- Links a micro servo's output gear to the position sensor below the deck, and carries an intermediate gear on the way.
- Datum: top of the deck, z = 0, which also takes a 50 N downward push from the horn.
- Deck bush: 1.23 mm bore, z = 0 to −1.6, with a 0.15 mm chamfer at the top.
- Sensor rotor: z = −4.5 to −1.9, with a D-shaped bore for a 1.2 mm shaft flatted 0.35 mm off its axis.
- Intermediate gear: 1.23 mm bore, turns freely, underside held at z = 1.35.
- Output gear: 1.19 mm socket, z = 4.75 to 8.25, keyed for the same flat from z = 6.25 up.
- A wheel of 4.82 mm tip radius turns on an axis 6.0 mm away, z = 0.2 to 1.1.
- Side load at the bush: 18 N.
- 200,000 a year.

Bending decides the material. At the output gear's mouth, 18 N at the bush acts on a lever of 5.65 mm: 102 N·mm on a 1.2 mm shaft is 600 MPa. Hardened 420 stainless stands that, and also gives the plastic gear a hard, rust-resistant surface to run on.

A collar 1.35 mm high holds the intermediate gear at its height and passes the push into the deck. At 2 mm across it clears the neighbouring wheel by 0.18 mm. It bears on about 1.3 mm² of deck, or 38 MPa at 50 N.

Turning the shaft from 2 mm bar would waste most of the bar. At this volume the collar is upset on wire instead, and the shanks and flats are ground after hardening.

The lower flat is 2.8 mm long and ends where the bush begins, so the bearing runs on a full round. The upper flat is 2.2 mm long. Both ends have 0.15 mm chamfers.

The model, in OpenSCAD:

```openscad
// Sensor shaft. Its origin is the collar's underside, on the deck.

$fn = 96;

UPPER_SEAM = 15.4;
STAGES = [[0.2, 9, 47, 0.9], [0.3, 9, 31, 1.1], [0.4, 7, 23, 1.8], [0.4, 7, 23, 4]];
WHEEL_GAP = 0.25;
THRUST_BOSS = [2.6, 0.2];  // across, high

function stack(k) = k == 0 ? 0 : stack(k - 1) + STAGES[k - 1][3] + WHEEL_GAP;

WHEEL_Z = [for (k = [0:3]) UPPER_SEAM + THRUST_BOSS[1] + stack(k)];
SENSOR_D = 1.2;
SENSOR_FLAT = 0.35;  // from the axis
SENSOR_FOOT = 11;
SENSOR_SOCKET = 3.5;  // in the output gear
SENSOR_KEYS = [2.8, 2.2];  // length of the lower flat, of the upper
SENSOR_CHAMFER = 0.15;
COLLAR_D = 2;
SENSOR_TOP = WHEEL_Z[3] + SENSOR_SOCKET;

foot = SENSOR_FOOT - UPPER_SEAM;
top = SENSOR_TOP - UPPER_SEAM;
collar = WHEEL_Z[1] - UPPER_SEAM;

module turned() {
    r = SENSOR_D / 2;
    rotate_extrude()
        polygon([
            [0, foot],
            [r - SENSOR_CHAMFER, foot],
            [r, foot + SENSOR_CHAMFER],
            [r, 0],
            [COLLAR_D / 2, 0],
            [COLLAR_D / 2, collar],
            [r, collar],
            [r, top - SENSOR_CHAMFER],
            [r - SENSOR_CHAMFER, top],
            [0, top]
        ]);
}

module flat(end, length) {
    translate([SENSOR_FLAT, -SENSOR_D / 2, end - length])
        cube([SENSOR_D, SENSOR_D, 2 * length]);
}

difference() {
    turned();
    flat(foot, SENSOR_KEYS[0]);
    flat(top, SENSOR_KEYS[1]);
}
```
